Inside a mains power supply, live heat sinks and solder joints come close to the earthed steel case. This part keeps them apart: 2.5 mm of path is needed everywhere. Sizes in mm: x from the middle, y from the front, z from the underside.
- Case inside: walls at x ±26.45, stepping in to ±25.6 below z 6.5; roof at z 39.2. Steel hooks reach in to x ±24.95 at z 2.75 to 3.55.
- Live leads reach z 37.2 between y 28 and 228. The heads of the sinks' screws, live too, reach z 38.1 between y 81 and 197.
- A live sink's edge is at x 24.4, from z 6.1 up.
- Board supports 4.2 in diameter come down from the roof at (17.2, 70.6) and (-11, 206); others at y 19.8 and 240 must stay clear.
- On the left wall, a latch ends at y 44 and a board seat begins at y 204.
- A 3.4 wire sleeve is bonded to its left side at z 7.5, y 46 to 196.
- Up to about 90 °C nearby, flame class V0. Yearly need: 50,000.

The gap between the sink and the wall is 2.05 mm, and only 1.2 mm at the wall's step, less than the path required, so a solid barrier has to stand in it. I use 0.4 mm V0 polycarbonate film, cut with a steel-rule die and folded hot into a channel that sticks to the roof.

Its sides stand at x = ±25.45 and pass inside the wall's step with 0.15 mm to spare. They end at z = 4, 2.1 mm below the sink. From the sink round that edge to the wall is 2.2 + 0.4 + 0.15 = 2.75 mm, and straight down to a hook 2.6 mm.

Lengthwise it runs from y = 26 to 236, past the live leads at both ends and short of the outer supports. The left side is cut back to y 46 to 202, clear of the latch and the board seat; this also gives the wire sleeve its backing. Two 5 mm holes pass the 4.2 mm supports.

The model, in FreeCAD:

```python
"""Liner."""

import FreeCAD as App
import Part
from FreeCAD import Vector

WIDTH = 54.5
HEIGHT = 40
T = 0.8
SIDE = WIDTH / 2
STANDOFFS = [(-20.5, 19.8), (17.2, 70.6), (-11, 206), (19.5, 240)]  # the rear two are blind
FILM_T, FILM_R, LINER_X, LINER_Z, LINER_Y, LINER_LEFT, LINER_HOLE = 0.4, 0.5, 25.45, 4, (26, 236), (46, 202), 5


def block(xs, ys, zs):
    """A box between two x, two y and two z."""
    size = [abs(b - a) for a, b in (xs, ys, zs)]
    return Part.makeBox(*size, Vector(min(xs), min(ys), min(zs)))


def round_top(box, radius):
    """The box with its two top edges along y rounded."""
    top = box.BoundBox.ZMax
    edges = [e for e in box.Edges if e.CenterOfMass.z > top - 0.01 and e.BoundBox.YLength > 1]
    return box.makeFillet(radius, edges)


x, z = LINER_X - FILM_T, HEIGHT - T - FILM_T
outside = round_top(block((-LINER_X, LINER_X), LINER_Y, (LINER_Z, HEIGHT - T)), FILM_R + FILM_T)
inside = round_top(block((-x, x), LINER_Y, (LINER_Z, z)), FILM_R)
liner = outside.cut(inside)
for ys in zip(LINER_Y, LINER_LEFT):  # clear of the latch and the output board's seat
    liner = liner.cut(block((-SIDE, FILM_T + FILM_R - LINER_X), ys, (0, HEIGHT)))
for point in STANDOFFS[1:3]:
    liner = liner.cut(Part.makeCylinder(LINER_HOLE / 2, 2 * T, Vector(*point, HEIGHT - 2 * T)))

result = liner
Part.show(result)
```
